A lift carriage hangs between two masts, and this piece forms its end at one of them. Datum: x = 0 where the carriage's tubes end, x toward the mast; y = 0 at the mast's middle; z = 0 at the underside.

- Joins two tubes, 50.8 wide and 38.1 mm high, at y = ±130.
- The mast starts at x = 9. Rollers of 35 mm with M8 studs run on its faces at y = ±90 and, from inside, at x = 79.
- The belt pulls at x = 46 with up to 1,050 N, or 2,100 N if the belt at the carriage's other end breaks, through a block with two M8 screws at y = −47.2, z = 87 and 137.
- At the lowest place, a bearing block 90 mm wide, with screw heads on top, stands 21 mm into the carriage's space at y = 0.
- Rubber buffers of 40 mm meet it from below at x = 41, y = ±168.6, and from above at x = −7, y = 0.
- The carriage's other end has the same piece mirrored. There, on the side of y > 0, straps cross the mast's outer face at x = 109, and an end switch at x = 94 senses the bracket's steel.
- 60 a year.

Only 9 mm separate the tubes from the mast, so the web has to be sheet: 4.76 mm S235 leaves 4.2 mm clear, and steel welds to the tubes. One laser-cut blank is folded to a U with an inside radius of 6 mm, then welded and coated with the carriage.

The web carries four rollers at y = ±107.5, 140 mm apart in height. The cheeks stand 342 mm apart over their outsides and reach round the mast. They carry the rollers for the x direction, 196 mm apart in height. The height of 256 mm allows these spacings, which keep the carriage from tilting. One cheek is long; the other, at y > 0, is short to pass the straps, with two ears for its roller holes. The lower ear reaches on to x = 101 for the switch. The cheeks' lower edges land on the buffers.

An arch of 110 × 30 mm clears the bearing block and is the weakest section. Even without help from the cheeks, 1,050 × 46 / (232 × 4.76² / 6) = 55 MPa. With the other belt broken it is 110 MPa, and S235 yields at 235. The pull, 425 mm from the loaded carriage's middle, then also tilts it. That puts 2,100 × 425 / 196 / 2 = 2,277 N on each lower roller of the cheeks, and as much on each upper one of the mirrored piece. The cheeks' sheet is still to be tested for both.

The part in build123d (millimetres):

```python
"""Near bracket. Here x is measured from the carriage's middle; the brief's x = 0 lies at x = 379."""

import math
from functools import cache
from build123d import *

X = (1, 0, 0)
Y = (0, 1, 0)
Z = (0, 0, 1)
NX = (-1, 0, 0)
BOTH = (1, -1)
DOWN = (Align.CENTER, Align.CENTER, Align.MAX)
PL3 = 4.76
PL10 = 15.88
EDGE_BREAK = 0.3  # brushed onto the cut edges of pieces that are too long for the tumbler
CLEAR = {3: 3.4, 4: 4.5, 5: 5.5, 6: 6.6, 8: 9, 10: 11}
ROLLER_D = 35
AT10 = dict(pitch=10, root=7.3, tip=5, depth=2.5, land=0.9, back=1.1, width=25, teeth=24, flange=80, flanged=BOTH, hub=(45, 10))  # ISO 17396 belts and their pulleys
LIFT_R = AT10["teeth"] * AT10["pitch"] / math.tau
CELL = 30
MAST_OUT = 488
MAST_GAP = 60
LEG_Y, FLANGE_X = MAST_GAP + CELL, MAST_OUT - CELL
BRACKET_X, BRACKET_T, BRACKET_HALF, BRACKET_H, BRACKET_R = 379, PL3, 171, 256, 6
CHEEK_LONG, CHEEK_SHORT, CHEEK_EARS, BRACKET_ARCH = 500, 436, ((480, 18, 42), (454, 212, 240)), (110, 30)
WEB_ROLLER_H, CHEEK_ROLLER_H = (95, 235), (30, 226)
WEB_ROLLER_Y, CHEEK_ROLLER_X = LEG_Y + ROLLER_D / 2, FLANGE_X - ROLLER_D / 2
CLAMP_H = 112
CLAMP_BLOCK_T = PL10
CLAMP_BLOCK_BOLT = 25


def at(origin, z=Z, x=None):
    """A place: its origin, and the ways in which its z and x point."""
    return Location(Plane(origin, x_dir=x or (Y if z[0] else X), z_dir=z))


def drill(points, way, d, depth):
    """Holes that open toward `way` at the points."""
    with Locations(*[at(p, way) for p in points]):
        Cylinder(d / 2, depth, align=DOWN, mode=Mode.SUBTRACT)


def break_edges(sheet, t):
    """Chamfers both faces of a sheet, flat or folded, along its cuts."""
    cuts = sheet.faces().filter_by(lambda f: f.area < f.outer_wire().length * t / 2)
    rims = [edge for face in cuts for edge in face.edges()]
    chamfer([edge for edge in rims if rims.count(edge) == 1], EDGE_BREAK)


def outline(points, radius=0):
    """A polygon; a point's third number, or else the radius, rounds its corner."""
    turning = sum(a[0] * b[1] - a[1] * b[0] for a, b in zip(points, [*points[1:], points[0]]))
    with BuildSketch(mode=Mode.PRIVATE) as shape:
        Polygon(*[p[:2] for p in (points if turning > 0 else points[::-1])], align=None)
        for p in points:
            if r := (p[2] if len(p) > 2 else radius):
                fillet(shape.vertices().sort_by_distance((*p[:2], 0))[0], r)
    return shape.sketch


def folded(points, t, radius):
    """The section of a bent sheet whose middle runs through the points."""
    line = [Vector(*p) for p in points]
    ways = [(b - a).normalized() for a, b in zip(line, line[1:])]
    sides = []
    for side in BOTH:
        out = [Vector(-w.Y, w.X) * (side * t / 2) for w in ways]
        bends = [(p + a + b, radius if side * u.cross(w).Z > 0 else radius + t) for p, a, b, u, w in zip(line[1:], out, out[1:], ways, ways[1:])]
        sides.append([(p.X, p.Y, r) for p, r in [(line[0] + out[0], 0), *bends, (line[-1] + out[-1], 0)]])
    return outline(sides[0] + sides[1][::-1])


WEB_ROLLERS = [(BRACKET_X + BRACKET_T, s * WEB_ROLLER_Y, h) for s in BOTH for h in WEB_ROLLER_H]
CLAMP_BLOCK_Y = -LIFT_R - AT10["back"] - CLAMP_BLOCK_T / 2
CLAMP_BLOCK_HOLES = [(BRACKET_X, CLAMP_BLOCK_Y, CLAMP_H + s * CLAMP_BLOCK_BOLT) for s in BOTH]


@cache
def make_near_bracket(brushed=True):
    t, web, cheek = BRACKET_T, BRACKET_X + BRACKET_T / 2, BRACKET_HALF - BRACKET_T / 2
    with BuildPart() as bracket:
        extrude(folded([(CHEEK_LONG, -cheek), (web, -cheek), (web, cheek), (CHEEK_SHORT, cheek)], t, BRACKET_R), amount=BRACKET_H)
        for tip, low, high in CHEEK_EARS:  # they carry the rollers of the short cheek
            extrude(Plane.XZ.offset(-BRACKET_HALF) * outline([(CHEEK_SHORT, low), (tip, low, 5), (tip, high, 5), (CHEEK_SHORT, high)]), amount=t)
        w, h = BRACKET_ARCH
        extrude(Plane.YZ.offset(BRACKET_X) * outline([(-w / 2, 0), (w / 2, 0), (w / 2, h, 6), (-w / 2, h, 6)]), amount=t, mode=Mode.SUBTRACT)
        if brushed:
            break_edges(bracket, t)
        drill(WEB_ROLLERS, X, CLEAR[8], t)
        drill(CLAMP_BLOCK_HOLES, NX, CLEAR[8], t)
        for s in BOTH:
            drill([(CHEEK_ROLLER_X, s * BRACKET_HALF, h) for h in CHEEK_ROLLER_H], (0, s, 0), CLEAR[8], t)
    return bracket.part


result = make_near_bracket()
```
